- Lower rear shell of a lumbar box; it houses the main board (24 V, fused at 25 A). IP54; 8,000 a year.
- Datum: middle of the box's front, at belt height; X across, Y up, Z rearward.
- In front: a metal plate, rear face at Z 2.2, leaning back 6 in 20 below Y −32. A sponge strip 1.6 wide and 1 thick seals there, pressed to 0.7.
- The plate's bosses, with 3.3 mm holes, end at (±73, −42.5), Z 22.
- Board: rear face at Z 29.6; 2.4 mm holes at (±61, −33.5) and (±34, −40).
- Above: a removable battery, underside at Y −20.5. Its 14 mm wide socket sits at X −62, up to Z 20. The mating plug, as wide, is potted in a notch in this shell's top, from the rim to Z 20, with its flange behind the wall. A moulding mark, 0.5 high, sits at X 22 near the front.
- Light bar, 60 × 3.4, shows through the rear at Y −28.5.
- Two 6.5 mm vent membranes, sheltered from rain.

A fused 25 A supply inside calls for a flame-rated plastic, so the tray is moulded in PC-ABS V0 with 1.8 mm walls, which thicken to 2.4 mm up the floor's rear slope. The sides draw in by 0.7° and the top by 0.6°. The rim is cut parallel to the leaning plate at Z 2.9, which leaves the strip its 0.7 mm.

Two 7.4 mm posts meet the plate's bosses. Each has a 2.4 mm hole for a 2.9 mm tapping screw and a recess, 5.5 across and 0.8 deep, where a 1 mm O-ring is squeezed by 0.2. Ribs tie these posts to the floor. Four 4.8 mm posts carry the board.

The floor rises toward the rear, and the vent slots lie in that slope, facing down and back. The light bar's window has 0.05 mm of play a side. A pocket 0.6 deep clears the battery's moulding mark.

CAD program (build123d, mm):

```python
"""Dock tray."""

import math
from functools import cache
from build123d import *

MOULD_DRAFT = 1
BOX_HALF = 83
BOX_SEAM = -20.5
BOX_BOTTOM = -52
BOX_R = 6
BOX_DEEP = 44.5
WALL = 1.8
FRAME_BACK = 2.2
FRAME_BEND = -32
FRAME_KICK = 6
LID_GATE_X = 22
GATE_POCKET_W = 7
GATE_POCKET_DEEP = 0.6
GATE_POCKET_Z = 5.2
TRAY_RIM = 2.9
TRAY_SCREWS, TRAY_BOSS_Z, TRAY_VENT_X, TRAY_VENT_Y = [(-73, -42.5), (73, -42.5)], 22, 30, -44.2
SCREW_SEAL_R, SCREW_SEAL_D, SCREW_SEAL_ROOM = 2.25, 1, 0.8  # O-ring 3.5 x 1
LIGHT_Y = -28.5
LIGHT_L = 60
LIGHT_H = 3.4
MAIN_Y = -33.5
MAIN_Z = 28
MAIN_T = 1.6
MAIN_HOLES = [(-61, 0), (-34, -6.5), (34, -6.5), (61, 0)]
BLADE_X = -62
BLADE_W = 14
BLADE_Z = 20
SIDES = (-1, 1)
CUT, KEEP = Mode.SUBTRACT, Mode.INTERSECT


def tan(degrees):
    return math.tan(math.radians(degrees))


def shape(points, z=0, on=Plane.XY):
    """A flat face through the corners (x, y) or (x, y, radius), at the height z over a plane."""
    if sum(a[0] * b[1] - a[1] * b[0] for a, b in zip(points, [*points[1:], points[0]])) < 0:
        points = points[::-1]
    spots, runs = [Vector(p[0], p[1], z) for p in points], []
    for i, (p, here) in enumerate(zip(points, spots)):
        back, ahead = (spots[i - 1] - here).normalized(), (spots[(i + 1) % len(spots)] - here).normalized()
        r, half = p[2] if len(p) > 2 else 0, math.radians(back.get_angle(ahead)) / 2
        leg = r / math.tan(half)
        runs.append((here + back * leg, here + (back + ahead).normalized() * (r / math.sin(half) - r), here + ahead * leg) if r else (here,))
    edges = []
    for run, following in zip(runs, runs[1:] + runs[:1]):
        if len(run) == 3:
            edges.append(Edge.make_three_point_arc(*run))
        if (run[-1] - following[0]).length > 1e-6:
            edges.append(Edge.make_line(run[-1], following[0]))
    return on * Face(Wire(edges))


def field(x0, x1, y0, y1, r=0, z=0, on=Plane.XY):
    return shape([(x0, y0, r), (x1, y0, r), (x1, y1, r), (x0, y1, r)], z, on)


def rect(w, h, r=0, at=(0, 0), z=0, on=Plane.XY):
    return field(at[0] - w / 2, at[0] + w / 2, at[1] - h / 2, at[1] + h / 2, r, z, on)


def disc(d, at=(0, 0), z=0, on=Plane.XY):
    return Face(Wire.make_circle(d / 2, Plane(on.from_local_coords((*at, z)), on.x_dir, on.z_dir)))


def both_sides(points):
    """An outline that is symmetric about x = 0, from its right half."""
    return [*points, *[(-p[0], *p[1:]) for p in reversed(points) if p[0]]]


def frame_section(front, back):
    """The frame's plate from the side, between two depths: its lower part leans back."""
    drop = BOX_BOTTOM - 10
    kick = FRAME_KICK * (drop - FRAME_BEND) / (BOX_BOTTOM - FRAME_BEND)
    return shape([(50, front), (FRAME_BEND, front), (drop, front + kick), (drop, back + kick), (FRAME_BEND, back), (50, back)], on=Plane.YZ)


def gate_pocket(x, y):
    """It takes the vestige of the facing piece's gate, and is open toward the dock's front."""
    with BuildPart() as pocket:
        extrude(-rect(GATE_POCKET_W, 2 * GATE_POCKET_DEEP, 0, (x, y), GATE_POCKET_Z), GATE_POCKET_Z - FRAME_BACK, taper=-MOULD_DRAFT)
    return pocket.part


def tray_sections(wall):
    """Z, half width, top and bottom of the tray, from its rim to its back."""
    rows = [(0, BOX_BOTTOM, 0), (12, BOX_BOTTOM + 0.4, 0), (27, BOX_BOTTOM + 2.5, 0), (BOX_DEEP - 2, -42, 0), (BOX_DEEP, -40, 1.8)]
    sections = []
    for z, bottom, bevel in rows:
        z -= wall * (z / BOX_DEEP) ** 4
        sections.append((z, BOX_HALF - wall - bevel - z * tan(0.7), BOX_SEAM - 0.1 - wall - z * tan(0.6), bottom + wall * (1 + 0.1 * (z > 20))))
    return sections


def tray_body(wall=0):
    with BuildPart() as body:
        loft([shape(both_sides([(half, low, BOX_R - wall), (half, top, 0.6)]), z) for z, half, top, low in tray_sections(wall)], ruled=True)
    return body.part


def tray_openings():
    """The light bar's window and two vent slots."""
    with BuildPart() as ways:
        extrude(rect(LIGHT_L + 0.1, LIGHT_H + 0.1, LIGHT_H / 2 + 0.05, (0, LIGHT_Y), BOX_DEEP - WALL - 0.2), 3)
        for way in SIDES:
            extrude(rect(3, 2.4, 1, (way * TRAY_VENT_X, TRAY_VENT_Y), 33), 10, taper=-MOULD_DRAFT)
    return ways.part


@cache
def make_dock_tray():
    with BuildPart() as tray:
        add(tray_body())
        add(tray_body(WALL), mode=CUT)
        with BuildPart():
            for x, y in TRAY_SCREWS:
                extrude(disc(7.4, (x, y), TRAY_BOSS_Z), 22, taper=-0.7)
                extrude(rect(1.4, 8, 0, (x, y - 5), TRAY_BOSS_Z + 1), 20, taper=-0.7)
            for x, y in MAIN_HOLES:
                extrude(disc(4.8, (x, MAIN_Y + y), MAIN_Z + MAIN_T), 15, taper=-0.7)
            add(tray_body(WALL / 2), mode=KEEP)
        extrude([disc(2.4, at, TRAY_BOSS_Z) for at in TRAY_SCREWS], 13, taper=0.6, mode=CUT)
        extrude([disc(2 * SCREW_SEAL_R + SCREW_SEAL_D, at, TRAY_BOSS_Z) for at in TRAY_SCREWS], SCREW_SEAL_ROOM, mode=CUT)
        extrude([disc(1.8, (x, MAIN_Y + y), MAIN_Z + MAIN_T) for x, y in MAIN_HOLES], 8, taper=0.6, mode=CUT)
        add(tray_openings(), mode=CUT)
        extrude(rect(BLADE_W + 0.7, 6, 0, (BLADE_X, BOX_SEAM - 1)), BLADE_Z, taper=0.7, mode=CUT)
        extrude(frame_section(-9, TRAY_RIM), 90, both=True, mode=CUT)
        add(gate_pocket(LID_GATE_X, BOX_SEAM - 0.1), mode=CUT)
    return tray.part


result = make_dock_tray()
```
